A ball nut has to push the carriage of an upright robot axis with up to 2,150 N either way, and this piece joins the two without forcing the nut off its screw's line. The nut's body is 24 mm across and 26 mm long behind an 8 mm flange with four M4 screws on 27.7 x 16 mm; its axis is 33 mm above the underside of the robot axis's base, from which all heights here count, as if the base lay flat, and its oil hole lies 20 mm behind the flange and 4.5 mm above the axis, facing one side. On the carriage's end are M3 threads at ±24.5 mm, 26 and 43 mm up; around it lie a rail whose top is 16 mm up, walls at ±30.5 mm that end 30.8 mm up, side covers at ±38.5 mm above them, whose top flanges reach in to ±26 mm with their undersides 49.2 mm up, a top cover 50 mm up, and beside the rail, more than 14 mm out, a 10 mm grease nozzle centred 15 mm up. Just past one end of the stroke two 10 mm buffers, at ±25.5 mm and 34.5 mm up, strike the bracket's outer face; 150 brackets are needed each year.

The thrust passes through a close bore and a flat face that must be square to each other, so the bracket is milled and bored from 6061-T6.

It is 26.5 mm thick, 0.5 mm more than the length of the nut's body, so the nut ends just short of the carriage and only its flange stands outside. The carriage's opening for the screw is only 15 mm wide, so with a bracket of 26 mm a nut 0.1 mm too long would bear on the carriage before the bracket does, and be forced off its line. The oil hole lies inside the bracket, 26.5 - 20 = 6.5 mm from the carriage. A 2.5 mm duct leads to it from an M3 nipple thread in the side.

There is no dowel. Four 3.4 mm holes give the M3 screws 0.2 mm of play all round, and the bracket is tightened last, when the screw has set its place. The heads are sunk to leave 6 mm under them, so 12 mm screws do. Between them 11 mm of flat face is left for each buffer. Sideways a buffer reaches 25.5 + 5 = 30.5 mm out, 1.5 mm past the bracket's side, so nine tenths of it lands. The nut's axis lies 10 mm below the upper screws and 7 mm above the lower ones, so at peak thrust each lower screw takes 2,150 x 10 / 17 / 2 = 630 N and each upper one 440 N.

The bracket is 58 mm wide and reaches from 18 to 48 mm up, 2 mm clear of the rail and the top cover and 1.2 mm clear of the side covers' flanges. Beside the rail its underside rises to 21 mm, over the grease nozzle.

The model, in CadQuery:

```python
"""Z nut bracket: x across the robot axis, y up from the underside of its base, z from the carriage's end toward the nut's flange."""

import math
import cadquery as cq

PITCH = {3: 0.5, 4: 0.7, 5: 0.8, 6: 1.0}  # ISO 261 coarse
CLEARANCE = {3: 3.4, 4: 4.5, 5: 5.5, 6: 6.6, 8: 9.0}  # ISO 273 medium
COUNTERBORE = {3: 6.0, 4: 8.0, 5: 9.5, 6: 11.0}
RUN_OUT = 3  # pitches of drilled hole under a blind thread
LEAD_IN = 0.5
INSIDE_R = 5.5  # milled inside corners
NIPPLE_M3 = dict(thread=3, port=5)
SCREW_12 = dict(d=12, nut_d=24, circle=32, bolt=4)
NUT_DUCT = dict(at=6.5, above=4.5, d=2.5)  # on Z, from a nipple on the nut bracket to the oil hole in the nut's body
Z = dict(
    axis=33,
    bracket_t=26.5, bracket=[(8, 18), (14, 21), (29, 21), (29, 48)],  # 0.5 thicker than the nut's body is long, to keep it off the carriage
    bracket_bolt=(3, 12), bracket_screws=[(24.5, 26), (24.5, 43)])
BOTH = (-1, 1)


def symmetric(half):
    return half + [(-x, y) for x, y in reversed(half)]


def pairs(spots):
    return [(side * x, y) for side in BOTH for x, y in spots]


outline = symmetric(Z["bracket"])
t = Z["bracket_t"]
axis = Z["axis"]
inside_x = Z["bracket"][1][0]
half = Z["bracket"][-1][0]

part = (
    cq.Workplane("XY")
    .polyline(outline).close()
    .extrude(t)
    .edges("|Z").filter(lambda e: abs(abs(e.Center().x) - inside_x) > 0.1)
    .fillet(2)
    .edges("|Z").filter(lambda e: abs(abs(e.Center().x) - inside_x) < 0.1)
    .fillet(INSIDE_R)
)

# The bracket has no dowel: it finds its place on the slider's end from the screw, and is tightened last.

# nut seat
part = (
    part.faces(">Z").workplane(origin=(0, axis, t))
    .hole(SCREW_12["nut_d"])
    .edges(cq.selectors.NearestToPointSelector((0, axis, t)))
    .chamfer(LEAD_IN)
)

# nut screws
bolt, circle = SCREW_12["bolt"], SCREW_12["circle"]
part = (
    part.faces(">Z").workplane(origin=(0, axis, t))
    .rarray(circle * math.cos(math.radians(30)), circle / 2, 2, 2)
    .cboreHole(bolt - PITCH[bolt], bolt, 10, 10 + RUN_OUT * PITCH[bolt])
)

# screw holes
size, length = Z["bracket_bolt"]
grip = length - 2 * size
part = (
    part.faces(">Z").workplane(origin=(0, 0, t))
    .pushPoints(pairs(Z["bracket_screws"]))
    .cboreHole(CLEARANCE[size], COUNTERBORE[size], t - grip)
)

# nipple and grease duct
part = (
    part.faces(">X").workplane(origin=(half, axis + NUT_DUCT["above"], NUT_DUCT["at"]))
    .cboreHole(NUT_DUCT["d"], NIPPLE_M3["thread"], NIPPLE_M3["port"], half - SCREW_12["d"] / 2)
)

result = part
```
